A small motor drives a wheel by V-belt inside a laboratory shaker. This part holds the motor and sets the belt's tension. Datum: the motor axis; the wheel's axis lies 92.4 mm away along −x.

- Motor: 150 g, on top, shaft down. Spigot 16 mm across and 1.5 mm long; three M3 threads, 5 mm deep, on a 25 mm circle, one toward +y.
- Base: two M4 threads at x = −2.5, y = ±34, in flat bosses 16 mm across.
- The motor must move 10 mm away from the wheel to tension the belt and 15 mm toward it to fit one.
- The wheel, 52 mm in radius, turns at this part's height.
- The motor's pulley ends 1 mm below this part.
- Motor torque 45 N mm, on a pulley of 14 mm pitch radius.
- Dry, 5 to 40 °C. Quantity: 3,000 a year.

Nothing here needs a third dimension, so a flat laser-cut plate of zinc-plated DC01 steel does the work. The driving pull is only 45 / 14 = 3.2 N. The thickness follows from the motor instead: 2 mm takes in the 1.5 mm spigot, so it does not stand through toward the pulley.

Two slots, 4.5 mm wide and 25 mm between end centres, lie along the belt's direction at y = ±34. With the screws at x = −2.5 they give exactly 10 mm outward and 15 mm inward. The slots set the length: 38 mm leaves 4.25 mm of metal beyond each end. The width of 84 mm leaves 5.75 mm outside them.

Pushed fully inward, the plate's edge is 92.4 − 15 − 19 = 58.4 mm from the wheel's axis and clears the wheel by 6 mm. The 16.3 mm hole centres the motor, and three 3.4 mm holes take its screws.

The model, in CadQuery:

```python
"""Motor plate. It slides on its slots to tension the belt"""

import cadquery as cq

MOTOR_PILOT = 16
MOTOR_PCD = 25
TAKE_UP, SLACK_OFF = 10, 15  # travel of the motor plate, to ISO 155
PLATE_T = 2
PLATE = (38, 84)
PLATE_SLOT_Y = 34
PLATE_SLOT_W = 4.5


plate = (
    cq.Workplane("XY")
    .box(*PLATE, PLATE_T, centered=(True, True, False))
    .edges("|Z")
    .fillet(4)
    .faces(">Z")
    .workplane()
    .hole(MOTOR_PILOT + 0.3)
    .faces(">Z")
    .workplane()
    .polarArray(MOTOR_PCD / 2, 90, 360, 3)
    .hole(2 * 1.7)
    .faces(">Z")
    .workplane()
    .pushPoints([(0, -PLATE_SLOT_Y), (0, PLATE_SLOT_Y)])
    .slot2D(TAKE_UP + SLACK_OFF + PLATE_SLOT_W, PLATE_SLOT_W)
    .cutThruAll()
)

result = plate
```
